- Holds a ball bearing, 15 x 32 x 9, in the sheet cover of a small gearbox. Two are used, 48 mm apart, one for each shaft.
- Datum: the cover's inner face. The bearing lies from 2 to 11 mm inward of it.
- The bearings are already on their shafts when the cover is pushed on.
- A 3 mm stiffening plate on the cover's inside has 37.2 mm holes to weld the seats into.
- The upper seat must also centre the cover, in a fixed hood of 37 mm bore whose rim is 7.4 mm from the datum.
- Gears turn from 13 mm inward.
- Radial load at a jam: up to 1.9 kN.
- Greased inside. 4,000 a year.

One plain ring serves both places. It is turned from 304 bar, welded into the stiffening plate and bored after welding, so that the two bores end up true to each other.

The outside is 36.92 mm, a close running fit in the 37 mm hood. The ring is 11.5 mm long: it enters the hood by 4 mm and stays about 1.5 mm clear of the gears.

The pocket opens toward the gears and is 32.02 mm wide with a chamfered mouth, because the cover has to slide over bearings that are already in place. It is 10.2 mm deep, which leaves the bearing about 0.7 mm short of the ledge at the bottom, so the cover never presses on it endways.

That ledge has a 28 mm bore and lets the shaft through. The wall round the bearing is 2.4 mm; 1.9 kN over 32 x 9 mm is under 7 MPa.

CAD program (FreeCAD, mm):

```python
"""Cover seat."""

import FreeCAD as App
import Part
from FreeCAD import Vector

SLIP = 0.02
BREAK = 0.5
COVER_BEARING = (15, 32, 9)
COVER_SEAT_D = 37
COVER_SEAT_L = 11.5
COVER_SEAT_POCKET = 10.2
SEAT_LEDGE = 2
PILOT_PLAY = 0.08

body = Part.makeCylinder((COVER_SEAT_D - PILOT_PLAY) / 2, COVER_SEAT_L)
rims = [e for e in body.Edges if isinstance(e.Curve, Part.Circle)]
body = body.makeChamfer(BREAK, rims)

bore = Part.makeCylinder((COVER_BEARING[1] - 2 * SEAT_LEDGE) / 2, COVER_SEAT_L + 2, Vector(0, 0, -1))
pocket = Part.makeCylinder(
    (COVER_BEARING[1] + SLIP) / 2,
    COVER_SEAT_POCKET + 1,
    Vector(0, 0, COVER_SEAT_L - COVER_SEAT_POCKET),
)
body = body.cut(bore).cut(pocket)

top_rims = [
    e
    for e in body.Edges
    if isinstance(e.Curve, Part.Circle) and abs(e.Curve.Center.z - COVER_SEAT_L) < 1e-6
]
pocket_rim = min(top_rims, key=lambda e: e.Curve.Radius)
result = body.makeChamfer(BREAK, [pocket_rim])

Part.show(result)
```
